The robot's feet have smooth acrylic soles that would slide on a laboratory floor. Please design what goes between sole and floor. The sole is 120 × 70 mm with 3 mm corner radii. Two M3 button-head screws sit on its lengthwise centre line, 27 mm and 103 mm from the toe. Their heads are 5.7 mm wide and stand 0.15 mm proud of the sole, in recesses of 6.5 mm. They must never touch the floor, and a key must reach them with everything fitted. The foot carries up to 123 N, on a dry, flat floor indoors. Two pieces a year.

Grip on a dry floor calls for rubber, and a flat sheet bonded over the whole sole is the simplest way to hold it. I give it the sole's own outline, 120 × 70 mm with 3 mm corners, so no edge stands out to catch and peel.

The sheet is 1.5 mm thick. The screw heads stand 0.15 mm out of the acrylic, so they stay 1.35 mm off the floor. More rubber would only make the foot softer under the robot.

Two 6.5 mm holes match the recesses in the sole and let the key through, so the sole can come off without peeling the tread. Both lie on the centre line, which makes the same piece right for either foot. For two pieces a year I have them laser-cut from sheet, with no cutting die to pay for.

The model, in CadQuery:

```python
"""Tread. The origin lies on the centre line under the ankle, 75 mm behind the toe. The toe points to -Y, and the floor side lies on z = 0."""

import cadquery as cq

FOOT_W, FOOT_L, FOOT_R, TOE = 70, 120, 3, 75
TREAD_T = 1.5
FOOT_Y = FOOT_L / 2 - TOE  # middle of the foot, from the ankle
RETAINERS = (-48, 28)  # the sole's two screws, from the ankle: 27 and 103 mm from the toe
RETAINER_CBORE_D = 6.5

tread = (
    cq.Workplane("XY")
    .center(0, FOOT_Y)
    .rect(FOOT_W, FOOT_L)
    .extrude(TREAD_T)
    .edges("|Z")
    .fillet(FOOT_R)
)
retainer_holes = (
    cq.Workplane("XY")
    .pushPoints([(0, y) for y in RETAINERS])
    .circle(RETAINER_CBORE_D / 2)
    .extrude(TREAD_T)
)

result = tread.cut(retainer_holes)
```
